Inside a sealed electronics tube with a 104 mm bore, a flat metal tray is fixed at one end only. We need a support that centres its free end and slides in along the tube with it.

The tray is 2 mm thick and 100 mm wide, its mid-plane lies 3 mm below the tube's axis, and the tube's end cap begins 12 mm past the tray's end. Wires pass along the tube above and below the tray. In one of each robot's two tubes, that cap also carries a bar 40 mm wide with a converter on it, which slides in through the support under the tray and fills the height from 5 to 35 mm below the axis. A water-sensing tape, 4 mm wide and 103 mm across, is stuck on the support's face towards that cap, close to the wall. The tray and its load weigh under 1 kg, and the tube is dry inside. Two tubes in each robot make 80 supports a year.

A plain ring leaves the most room for wires, so the part is 103.4 mm outside, 92 mm inside and 6 mm long. The bar's lower corners pass 5.7 mm inside it. It has 0.3 mm to the bore all round, enough to slide in without binding.

Two slots, 2.4 mm high, take the tray's edges 3 mm below the middle. They are 4 mm deep along the tube and leave 2 mm of ring as a stop, so the tray can't push through. The ring is glued on there. It reaches only 2 mm past the tray's end and stays 10 mm clear of the cap.

The end face is 5.7 mm wide, which gives the 4 mm tape a full seat next to the wall, where water collects first.

Nylon powder printing suits it: blind slots in a thin ring would be fiddly to mill. PA12 also insulates, so a wire that chafes on the ring finds no metal. The tray's own end stays bare for 92 mm between the slots, though, and wires turn round it. Round that edge and fold glass-cloth tape 0.2 mm thick over it before wiring; the converter passes 1 mm under the tray, too close for a thicker edging.

The part in OpenSCAD (millimetres):

```openscad
// Tray ring. Carries a tray's free end in the tube.
// X runs along the tube from its middle toward the cap past the tray's end, and Z up from its axis.

$fn = 192;

HOUSING_BORE = 104;
TRAY_T = 2;
TRAY_TOP = -2;
TRAY_HALF = 50;
TRAY_END = 66;
RING_END = 68;

module ring() {
    translate([RING_END - 6, 0, 0])
        rotate([90, 0, 90])
            linear_extrude(height = 6)
                difference() {
                    circle(r = HOUSING_BORE / 2 - 0.3);
                    circle(r = HOUSING_BORE / 2 - 6);
                }
}

module tray_slot() {
    translate([TRAY_END - 4, 0, TRAY_TOP - TRAY_T / 2])
        cube([8, 2 * TRAY_HALF + 0.6, TRAY_T + 0.4], center = true);
}

difference() {
    ring();
    tray_slot();
}
```
